Three times in each sweeper, 600 a year, a shaft ties a pair of levers together across the frame. Distances are from its middle, the same on both sides.

It turns up to about 100° in polymer bushes with a 20.15 mm bore, which reach from 218 to 238 mm. A shim follows, then the lever's hub from 240 to 262 mm, with a 16 mm square bore. A 24 mm washer and an M8 screw must hold each hub on without end play, and the levers must come off for service.

In the hardest place each lever has its own actuator, which pushes with up to 2000 N at 265 mm, and the control stops them once they differ by 2 mm at 88 mm radius. The shaft must bear that push and that twist. In the other two places one lever drives both, with up to 46 N m. It is exposed to splash.

The allowed twist sets the torque. Two millimetres at 88 mm is 0.023 rad; over the 480 mm between the hubs a solid 20 mm steel shaft answers with about 59 N m. That is 38 MPa of shear in the round and about 75 MPa in the squares. The push bends the shaft as well: 2000 N acts 25 mm outside the square's root, and these 50 N m make about 80 MPa at the flats. Together that counts as about 150 MPa, half of what C45 bears before it yields.

So I take bright C45 bar, turned to 19.94 mm to run in the bushes, and mill four flats at each end, 15.98 mm across. The slight clearance lets a hub slide on and keeps its rocking small. Where the flats end, what remains of the round makes a 2 mm shoulder for the hub.

The shaft is 523 mm long and stops 0.5 mm inside each hub's outer face, so the M8 screw and washer clamp the hub against that shoulder and not the shaft's end. The threads are 16 mm deep. A 2.5 mm chamfer leads shaft and square in. Zinc plating keeps off rust. At 8 µm a face it would take 0.016 mm of the squares' 0.02 mm of clearance, so both sizes hold after plating: the round is turned and the flats are milled 0.016 mm smaller.

The model, in CadQuery:

```python
"""Cross shaft."""

import cadquery as cq

SIDES = {"left": 1, "right": -1}
PITCH = {3: 0.5, 4: 0.7, 5: 0.8, 6: 1, 8: 1.25, 12: 1.5}

SHAFT_D = 20
SHAFT_SQUARE = 16
LEVER_X = 240
LEVER_HUB = (36, 22)
SQUARE_PLAY = 0.02
SQUARE_LEAD = 2.5
LEVER_HUB_OUT = LEVER_X + LEVER_HUB[1]
END_THREAD = (8, 16)


def tap(body, z, side, size, depth):
    """Blind threads, drilled three pitches deeper."""
    end = cq.Workplane("XY", origin=(0, 0, z))
    thread = end.circle(size / 2).extrude(-side * depth)
    core = end.circle((size - PITCH[size]) / 2).extrude(-side * (depth + 3 * PITCH[size]))
    return body.cut(thread).cut(core)


SHAFT_END = LEVER_HUB_OUT - 0.5

r, square = SHAFT_D / 2 - 0.03, SHAFT_SQUARE - SQUARE_PLAY
part = (
    cq.Workplane("XY")
    .circle(r)
    .extrude(SHAFT_END, both=True)
    .faces("<Z or >Z")
    .edges()
    .chamfer(SQUARE_LEAD)
)
for s in SIDES.values():
    flats = (
        cq.Workplane("XY", origin=(0, 0, s * LEVER_X))
        .circle(SHAFT_D)
        .rect(square, square)
        .extrude(s * LEVER_HUB[1])
    )
    part = tap(part.cut(flats), s * SHAFT_END, s, *END_THREAD)

result = part
```
